Grippers are screwed to this ring at the end of a robot's wrist, and hoses pass through it. Datum: the front face of the wrist's last bearing.

- Bearing: 70 × 86 × 8; its inner ring turns with this part and must be clamped, and bonded on its seat with retaining compound, which keeps the oil out of the hoses' bore.
- Gear ring behind: fills the bore's rear and ends 4.5 behind the datum; six M4 threads on Ø61.
- Lip seal: 74 × 82 × 4, from 3 to 7 in front, in a retainer that ends at 8.
- Tools: seat 20 in front; Ø50 spigot, 3 long; six M4 screws on Ø61; one Ø4 pin on the same circle, at an angle still to be agreed.
- Free way for hoses: Ø50.
- Load: 10 kg payload, 35 N·m peak turning torque.
- Oil behind the seal, splashes in front. We need 1,500 a year.

The seal's lip runs directly on this part and grippers are screwed into it, so it is steel, C45, turned from tube and blackened. That alone doesn't suit the lip: plain C45 has about 200 HB, and lip seals ask for at least 45 HRC, about 420 HB. So the Ø74 track is induction-hardened to at least 45 HRC, about 1 mm deep, and plunge-ground last to Ra 0.2 to 0.8 µm, which leaves no spiral marks to carry oil past the lip. After hardening the holes are drilled, and the pilot, the Ø50 bore, the clamping face and the tool's seat are finish-turned, as the heat can warp the ring.

A Ø70 pilot, 4 mm long, enters the bearing's bore and stops 0.5 mm short of the gear ring. The Ø74 collar then bears on the inner ring, and six M4 screws into the gear ring clamp it. The same collar carries the seal. In front it steps down to Ø72 over a 2 mm taper. The retainer and its seal are fitted first. This part is then pushed through them from the front, the way the lip points, and screwed to the gear ring. A sharp rear edge on the collar would cut the lip, so that edge is rounded by 0.6 mm and polished after grinding. The flat that clamps the inner ring is still 1.4 mm wide, less the ring's own chamfer.

Both sets of M4 screws share the Ø61 circle, as little metal remains between the Ø50 bore and the Ø72 rim. They alternate every 30°. The clamping screws' heads are sunk 13 mm, so the tool's seat stays flat. At peak each of six screws carries 35 ÷ 0.0305 ÷ 6 = 190 N.

The reamed hole for the pin sits 13° from a tool thread. That leaves about 3 mm of metal on both sides, to the thread and to the next sunk head.

CAD program (CadQuery, mm):

```python
"""Tool flange. z = 0 is the wrist's centre and +z points to the tool; the brief's datum, the bearing's front face, lies at z = 55."""

import math
import cadquery as cq

FLANGE_X = 75
PASSAGE = 50
BOND_GAP = 0.02
PITCH = {2.5: 0.45, 3: 0.5, 4: 0.7, 5: 0.8, 6: 1, 8: 1.25, 10: 1.5, 12: 1.75, 16: 2}
CLEAR = {2.5: 2.9, 3: 3.4, 4: 4.5, 5: 5.5, 6: 6.6, 8: 9, 10: 11}
WRIST_BEARING = (70, 86, 8)
J6_BEARING_X = 47


def polar(r, degrees):
    return r * math.cos(math.radians(degrees)), r * math.sin(math.radians(degrees))


WRIST_PILOT = WRIST_BEARING[0] - BOND_GAP
TOOL_DOWEL_ANGLE = 13
TOOL_DOWEL = [polar(30.5, TOOL_DOWEL_ANGLE)]
FLANGE_BACK = J6_BEARING_X + WRIST_BEARING[2] / 2
LIP_EDGE = 0.6  # rounding of the collar's rear edge, which enters the fitted seal from the front

# The seal's track, 74 across, is induction-hardened to at least 45 HRC and plunge-ground to Ra 0.2 to 0.8
flange = (
    cq.Workplane("XZ")
    .moveTo(PASSAGE / 2, FLANGE_BACK)
    .lineTo(34.6, FLANGE_BACK)
    .lineTo(WRIST_PILOT / 2, FLANGE_BACK + 0.4)
    .lineTo(WRIST_PILOT / 2, 55)
    .lineTo(37 - LIP_EDGE, 55)
    .tangentArcPoint((37, 55 + LIP_EDGE), relative=False)
    .lineTo(37, 64.5)
    .lineTo(36, 66.5)
    .lineTo(36, FLANGE_X - 0.5)
    .lineTo(35.5, FLANGE_X)
    .lineTo(PASSAGE / 2 + 0.5, FLANGE_X)
    .lineTo(PASSAGE / 2, FLANGE_X - 0.5)
    .close()
    .revolve(360, (0, 0), (0, 1))
)

# screws and screw seats
flange = (
    flange.faces(">Z").workplane(origin=(0, 0, FLANGE_X))
    .polarArray(61 / 2, 30, 360, 6)
    .cboreHole(CLEAR[4], 7.5, 13)
)

# tool screws: M4 threads 9 deep, with the tap drill three pitches deeper
flange = (
    flange.faces(">Z").workplane(origin=(0, 0, FLANGE_X))
    .polarArray(61 / 2, 0, 360, 6)
    .cboreHole(4 - PITCH[4], 4, 9, depth=9 + 3 * PITCH[4])
)

# tool dowel
result = (
    flange.faces(">Z").workplane(origin=(0, 0, FLANGE_X))
    .pushPoints(TOOL_DOWEL)
    .hole(4, 6)
)
```
